Where a wind turbine's curved blade, 2.5 mm of glass laminate, is screwed to a flat aluminium pad, this part must carry the clamping of the M6 screw so that the laminate isn't crushed. From the outside in, the screw passes an 18 mm washer with a 6.4 mm bore, a 10 mm hole in the blade, and a rubber cushion of 10 mm bore, 20 mm across and 3 mm thick, stuck on the pad; the blade's hollow side, curved to a radius of 122 or 215 mm, lies on the cushion, which has to stay squeezed and press the blade against the washer. Ten such holes in each blade must meet ten tapped holes spread over 1.2 m, a gust adds about 80 N at each, the joint stands in rain at -20 to 40 °C, and 30,000 pieces are needed a year.

Length is the size that matters here, because it stops the washer and so sets how far the rubber is squeezed. I make it 5.1 mm: 2.5 for the blade and 2.6 for the cushion. That squeezes the 3 mm rubber by 13% in the middle. At the cushion's edge the tighter blade curve comes 10² / (2 × 122) = 0.4 mm closer, which makes 27%. Any further tightening goes through the metal into the pad.

The bore is 6.6 mm and the outside 9.5 mm. The screw has 0.3 mm of play all round and the blade's hole 0.25 mm, so a hole may lie 0.55 mm off its thread and all ten screws still go in. The ring between has 37 mm² of section, on which the gust's 80 N is only about 2 MPa; the screw's own clamping is the larger load.

A plain ring with square ends needs only drilling, turning and parting off. At 30,000 a year I choose free-cutting brass bar for that, and nickel plate it.

CAD program (OpenSCAD, mm):

```openscad
// Blade bush.

$fn = 96;

clear_m6 = 6.6;  // ISO 273 medium
blade_t = 2.5;
seat_rise = 2.6;
bush_d = 10;
bush_play = 0.5;
bush_l = seat_rise + blade_t;  // keeps the screw from crushing the blade

module ring(bore, d, height) {
    linear_extrude(height)
        difference() {
            circle(d = d);
            circle(d = bore);
        }
}

ring(clear_m6, bush_d - bush_play, bush_l);
```
